- Carries a 76 mm propeller and turns it from a dry motor out into the water, both ways, at 2,900 rpm.
- Stations in mm from the motor end:
  - coupling hub, bore 6, with an M3 set screw: 0 to 6
  - shim 6.05 x 8 x 0.5, which keeps the coupling hub off the first bearing's outer ring: 6 to 6.5
  - bearings 6 x 15 x 5: 6.5 to 11.5 and 15.5 to 20.5
  - lip seals 6 x 16 x 7: 22.5 to 29.5 and 32.5 to 39.5
  - nylon propeller hub, bore 6.2: 40.5 to 58.5. A round-bottomed slot in its front face takes a 2 x 12 pin, whose axis lies at 42.5
  - then a washer 4.3 x 12 x 1.6 and an M4 cap nut with 6 mm of grip, set with 0.8 N m
- The nut must not squeeze the nylon hub.
- Torque 0.17 N m, peak 0.3; thrust 22 N either way.
- Four a year.

Bearings, seals and coupling all take 6 mm, so the shaft is one 6 mm diameter for most of its 66.2 mm. It is stainless steel 316, since its end runs in water, turned at the ends and ground where bearings and seals sit.

A flat 0.5 mm deep takes the set screw. Behind the second bearing a groove, 5 mm across, holds an E-clip that passes forward thrust to that bearing. It is also the weakest section in torsion: 16 x 300 / (π x 5³) = 12 MPa at peak torque.

The groove starts at 21 mm, 0.5 mm behind the bearing's face. The clip is 11 mm across and the bearing's inner ring only 8.9, so right at that face the turning clip would rub on the outer ring, which stands still. A second shim 6.05 x 8 x 0.5 fills the gap and bears on the inner ring alone; the thruster's designer is asked to add it. Shim and clip, 0.5 + 0.7 mm, take 1.2 of the 2 mm between bearing and first seal, so the clip clears the seal by 0.8 mm.

The shoulder stands at 58.6 mm, 0.1 mm beyond the hub. The nut draws the washer onto steel, and the nylon carries only thrust and torque. The cross pin drives the hub.

The M4 thread starts behind a relief 3 mm across. At 0.8 N m the nut pulls with about 1 kN, or 140 MPa there before torsion, so it shouldn't be tightened further.

The part in FreeCAD (millimetres):

```python
"""Short shaft. z runs aft from the front end of the motor can; the shaft's motor end, from which the stations count, is at z = 103.5."""

import FreeCAD as App
import Part
from FreeCAD import Vector

X, Z = Vector(1, 0, 0), Vector(0, 0, 1)
CAN_L = 126
PUSH_L = 16
COUPLING_HUB_L = 6
SHIM = (6.05, 8, 0.5)  # one between coupling hub and first bearing, one between second bearing and clip
TAIL_FACE = CAN_L - PUSH_L
SHAFT_START = TAIL_FACE - SHIM[2] - COUPLING_HUB_L
SHAFT_D = 6
SHAFT_FLAT = 2.5
NUT_THREAD = 4
NUT_RELIEF = (3, 1.5)
NUT_GRIP = 6
PIN_D = 2
HUB_WASHER, HUB_PLAY = (4.3, 12, 1.6), 0.1  # DIN 7349 M4; the nut draws it onto the shaft's shoulder with 0.8 N m, and the hub lies between it and the pin
SEAL_W = 7
SEAL_GAP = 3
CLIP_T = 0.7
CLIP_GROOVE = 5
SHORT_END = 143  # the aft end of the tail, the housing that holds bearings and seals
BEARING_BACK = 2 * SEAL_W + SEAL_GAP + 2  # from there to the aft bearing
HUB_L = 18
HUB_GAP = 1
PIN_SLOT = 3
SHOULDER = HUB_GAP + HUB_L + HUB_PLAY  # from where the shaft leaves its tail


def half_section(points):
    """The face to revolve about z, from (radius, z) corners; a third number chamfers that corner."""
    cut = []
    for before, (r, z, *chamfer_size), after in zip(points[-1:] + points[:-1], points, points[1:] + points[:1]):
        here = Vector(r, 0, z)
        if chamfer_size:
            for p in (before, after):
                cut.append(here + (Vector(p[0], 0, p[1]) - here).normalize() * chamfer_size[0])
        else:
            cut.append(here)
    return Part.Face(Part.makePolygon(cut + cut[:1]))


def shaft_stations(end):
    """Clip groove, drive pin, shoulder and tip of the shaft that leaves its tail at end."""
    return end - BEARING_BACK + SHIM[2], end + HUB_GAP + PIN_SLOT - PIN_D / 2, end + SHOULDER, end + SHOULDER + HUB_WASHER[2] + NUT_GRIP


def propeller_shaft(end):
    groove, pin, shoulder, tip = shaft_stations(end)
    r, root, stud, neck, runout = SHAFT_D / 2, CLIP_GROOVE / 2, NUT_THREAD / 2, NUT_RELIEF[0] / 2, shoulder + NUT_RELIEF[1]
    shaft = half_section([(0, SHAFT_START), (r, SHAFT_START, 0.4), (r, groove), (root, groove), (root, groove + CLIP_T + 0.05), (r, groove + CLIP_T + 0.05), (r, shoulder, 0.3),
                          (neck, shoulder), (neck, runout), (stud, runout), (stud, tip, 0.5), (0, tip)]).revolve(Vector(0, 0, 0), Z, 360)
    flat = Part.makeBox(SHAFT_D, SHAFT_D, COUPLING_HUB_L, Vector(SHAFT_FLAT, -SHAFT_D / 2, SHAFT_START))
    pin_hole = Part.makeCylinder(PIN_D / 2, 2 * SHAFT_D, Vector(-SHAFT_D, 0, pin), X)
    return shaft.cut(flat).cut(pin_hole)


def make_short_shaft():
    return propeller_shaft(SHORT_END)


result = make_short_shaft()
Part.show(result)
```
